Eight round battery cells stand in two rows of four, and this conductor joins the rows in series. Cells are 32.2 mm across on a 33.5 mm pitch both ways; one row shows its plus poles, the other its minus. The can is minus right up to its rim at the plus end, so each cell is sleeved and has an insulating ring round its plus pole, which keeps the strip off that rim.

Measured from the middle of the eight, the plastic holder has channels 1.5 mm deep: at least 11 mm wide along each row and 16 mm wide across, at each pair of cells. The holder ends 69 mm from the middle, and a small fuse for a monitoring lead must be soldered on just beyond that edge, in line with one row.

The pack gives 41 A steadily and 102 A for seconds. The cells mustn't be soldered. Three per pack, 120 a year.

Current should go straight from each cell to its partner in the next row, so the strip is a ladder with four rungs, one per pair. Each rung carries a quarter: 10 A steadily, 25 A for seconds. At 15 mm wide and 0.3 mm thick, a 33.5 mm length of steel has about 1 milliohm, which makes 0.1 W at 10 A.

The two long rails, 10 mm wide, only level out the cells within a row. Both widths leave at least 0.5 mm a side in the holder's channels.

Nickel-plated steel battery strip spot-welds readily, because its resistance puts the heat at the weld, and it costs less than pure nickel. It is laser-cut flat, with no tool to pay for.

A tab 5 mm wide runs on from one rail to 73 mm from the middle, 4 mm past the holder, so the fuse can be soldered away from the cell.

The part in OpenSCAD (millimetres):

```openscad
// Link strip. Joins two rows of four cells; its tab takes a balance lead.

$fn = 96;

CELL_PITCH = 33.5;
HOLDER_W = 138;
STRIP_T = 0.3;
STRIP_W = 10;
RUNG_W = 15;
CELL_ROWS = [for (k = [0:3]) (k - 1.5) * CELL_PITCH];
TAB_X = HOLDER_W / 2 + 4;

module rounded_rect(w, h, r) {
    offset(r = r)
        square([w - 2 * r, h - 2 * r], center = true);
}

module strip() {
    linear_extrude(height = STRIP_T, center = true) {
        difference() {
            rounded_rect(3 * CELL_PITCH + RUNG_W, CELL_PITCH + STRIP_W, 1);
            for (i = [-1:1])
                translate([i * CELL_PITCH, 0])
                    rounded_rect(CELL_PITCH - RUNG_W, CELL_PITCH - STRIP_W, 1);
        }
        translate([CELL_ROWS[3], CELL_PITCH / 2 - STRIP_W / 4])
            square([TAB_X - CELL_ROWS[3], STRIP_W / 2]);
    }
}

strip();
```
